Each read head of a disk drive hangs on a thin spring beam, too thin to be fixed to the arm by itself. This part joins the two. Measure from the centre of the arm's hole.

1. The aluminium arm is 1.2 mm thick, with a 2.0 mm hole and a tip of 2.3 radius. A second head may be fixed from the other side, through the same hole.
2. The beam is 0.05 mm foil, 3.6 wide, welded on from 1.4 mm outward. Its hinge begins at 3.3 mm and needs a firm edge there.
3. Arm face and disk are 0.76 mm apart; beam and head use 0.56 of that.
4. It must hold at least 0.2 N, to stand a 300 g knock, and add no adhesive or loose particles.
5. There are six in a drive: 12,000,000 a year.

Only 0.2 mm is left between arm and beam, which rules out a screw head. The plate is therefore 0.2 mm stainless 304 with a collar that goes into the arm's hole. A ball driven through the collar spreads it against the aluminium.

The collar is 1.96 mm across and 0.3 high, so two of them, one from each side, use half of the arm's thickness. Its bore of 1.76 leaves a wall of 0.1 that the ball can stretch. 304 is ductile enough for this, and for drawing the collar from a pierced hole in a progressive die. The collar drops into the arm's hole with 0.04 mm to spare. The ball then spreads it by 0.06, or 3%, to 2.02, so that it grips. A collar made 2.02 across from the start would be 0.02 too big to enter the hole, and forcing it in would scrape off aluminium.

The plate is 4.4 mm wide, a little less than the arm's tip, and runs from 2.2 behind the hole to 3.3 in front. That front edge is the firm line from which the hinge bends. The foil starts 0.5 mm outside the bore, so the ball passes freely. Tumbling and passivating leave clean edges.

The part in FreeCAD (millimetres):

```python
"""Swage plate."""

import FreeCAD as App
import Part
from FreeCAD import Vector

SWAGE_D = 2
PLATE_T, PLATE_W, PLATE_NOSE, COLLAR_H, SWAGE_PLAY = 0.2, 4.4, 3.3, 0.3, 0.04  # play in the arm's hole, before the ball spreads the collar

plate = Part.makeBox(
    PLATE_NOSE + PLATE_W / 2, PLATE_W, PLATE_T, Vector(-PLATE_W / 2, -PLATE_W / 2, 0)
)
plate = plate.makeFillet(
    0.4, [e for e in plate.Edges if abs(e.tangentAt(e.FirstParameter).z) > 0.9]
)

collar = Part.makeCylinder((SWAGE_D - SWAGE_PLAY) / 2, COLLAR_H, Vector(0, 0, -COLLAR_H))

hole = Part.makeCylinder(
    (SWAGE_D - SWAGE_PLAY - PLATE_T) / 2, COLLAR_H + PLATE_T, Vector(0, 0, -COLLAR_H)
)

swage = plate.fuse(collar).removeSplitter().cut(hole).removeSplitter()

result = swage
Part.show(result)
```
